Design the plate that closes the rear of a robot's base and carries its electrical connections. We build 100 a year.

Datum is the centre of the base's opening, u across and v up. The opening is 256 x 172; the flat iron face round it reaches 178 to each side, 132 up and 148 down.

- Three sockets, all at u = -56: at v = 60, 0 and -60. Their bodies need cut-outs of 112, 86 and 65 by 35, and each has four M4 screws, at 130 x 32, 103 x 32 and 83 x 32.
- A cable clamp inside, on four 60 mm posts with M8 screws at u = -84 and -28, v = ±30. It takes the pull of seven leads.
- A circuit board inside, with holes at u = 32 and 112, v = 22 and 62, on pressed standoffs with a 4.2 shank.
- An M5 earth terminal inside, at (40, 0).

Expect dust, splashes and the odd kick.

The plate has to cover the opening, stay flat under the pull of the leads and hold small threads without loose nuts.

I laser-cut it from 5 mm mild steel S235. That thickness gives the M4 screws seven turns of thread and the M5 screw six, so sockets and earth terminal screw straight into the plate.

The outline is 344 x 236 with 12 mm corners. It laps the opening by 44 at the sides and 32 above and below, which leaves room for eight M6 screws: six along the top and bottom edges and one in the middle of each side.

The laser also cuts the three socket openings and the M6 clearance holes. The holes for threads, standoffs and posts are drilled in a jig afterwards. The post holes are 9 mm and lie between the socket flanges, where a 17 mm strip is free for 13 mm screw heads. The plate is painted, except where the earth terminal bears.

CAD program (CadQuery, mm):

```python
"""Connector panel."""

import cadquery as cq

CLEARANCE = {3: 3.4, 4: 4.5, 5: 5.5, 6: 6.6, 8: 9, 10: 11, 12: 13.5, 16: 17.5}
SIDES = (-1, 1)              # left, right

PANEL_SIZE, PANEL_THICK = (344, 236), 5
PANEL_SCREW_D = 6
PANEL_SCREWS = [(u, v) for u in (-145, 0, 145) for v in (-102, 102)] + [(145 * s, 0) for s in SIDES]
SOCKET_CUTS, SOCKET_SCREW_PITCH = [(112, 35), (86, 35), (65, 35)], [(130, 32), (103, 32), (83, 32)]
SOCKETS = [(-56, v) for v in (60, 0, -60)]
SOCKET_SCREW_D = 4
SOCKET_SCREWS = [(x + a * u / 2, y + b * v / 2)
                 for (x, y), (u, v) in zip(SOCKETS, SOCKET_SCREW_PITCH) for a in SIDES for b in SIDES]
BOARD_AT = (72, 42)
BOARD_HOLES = [(BOARD_AT[0] + u * 40, BOARD_AT[1] + v * 20) for u in SIDES for v in SIDES]
STANDOFF_D = 4.2
PANEL_POSTS = [(SOCKETS[1][0] + 28 * a, SOCKETS[1][1] + 30 * b) for a in SIDES for b in SIDES]
PANEL_POST_SCREW_D = 8
AT_EARTH = (40, 0)
EARTH_SCREW_D = 5
PANEL_RADIUS = 12

panel = cq.Workplane("XY").rect(*PANEL_SIZE).extrude(PANEL_THICK).edges("|Z").fillet(PANEL_RADIUS)

for p, size in zip(SOCKETS, SOCKET_CUTS):
    panel = panel.cut(cq.Workplane("XY").center(*p).rect(*size).extrude(PANEL_THICK).edges("|Z").fillet(3))

result = (
    panel.faces(">Z").workplane(origin=(0, 0, 0))
    .pushPoints(PANEL_SCREWS).hole(CLEARANCE[PANEL_SCREW_D])
    .pushPoints(BOARD_HOLES).hole(STANDOFF_D)
    .pushPoints([AT_EARTH]).hole(EARTH_SCREW_D)
    .pushPoints(PANEL_POSTS).hole(CLEARANCE[PANEL_POST_SCREW_D])
    .pushPoints(SOCKET_SCREWS).hole(SOCKET_SCREW_D)
)
```
